Two M10 screws pull a clamp plate down over the front ledges of a robot's lead batteries, and each needs a stop so that the plate can't crush the battery cases. Measured up from the steel bridge that the screws thread into, the ledges' tops are at 20.6 mm. A foam strip on them, 5 mm thick when free, should end up squeezed to 3.4 mm under the plate. Each screw presses with up to 10 kN. Acid fumes and wash water reach the place. 400 a year.

The length does the work here: 20.6 + 3.4 = 24.0 mm. The plate then lands on metal with the foam squeezed as wanted, and any further tightening goes into the sleeve and not into the batteries.

It is a piece of 304 tube, sawn to length and passivated, because the fumes attack plated steel. The tube is 15.9 mm outside with a 2 mm wall. Its 11.9 mm bore drops loosely over the M10 screw. The ring's area is 87 mm², so 10 kN gives 115 MPa, a little over half of the material's yield. Nothing is drilled or turned.

CAD program (CadQuery, mm):

```python
"""Tie sleeve."""

import cadquery as cq

SKIN = 1.9
SHEET = 3.04
THICK_PLATE = 12.7
HEAVY_PLATE = 15.88
GASKET_GAP = 3.4
FLOOR_Z = 50
FLOOR_TOP = FLOOR_Z + THICK_PLATE
BALLAST = (280, 280, 25.4)
BALLAST_STACK = 5
BALLAST_TOP = FLOOR_TOP + BALLAST_STACK * BALLAST[2]
CASTOR_H = 165
SHIMS = 3
BRIDGE_Z = CASTOR_H + SHIMS * SHEET
BRIDGE_TOP = BRIDGE_Z + HEAVY_PLATE
BATTERY_FOOT = (10.5, 19)
BATTERY_Z = BALLAST_TOP + SKIN
CLAMP_Z = BATTERY_Z + BATTERY_FOOT[1] + GASKET_GAP
SLEEVE_D, SLEEVE_WALL, SLEEVE_L = 15.875, 2, CLAMP_Z - BRIDGE_TOP  # the tie screws bear on sleeves, not on the batteries
radius = SLEEVE_D / 2
thickness = SLEEVE_WALL
height = SLEEVE_L

ring = cq.Workplane("XY").circle(radius).circle(radius - thickness).extrude(height)

result = ring
```
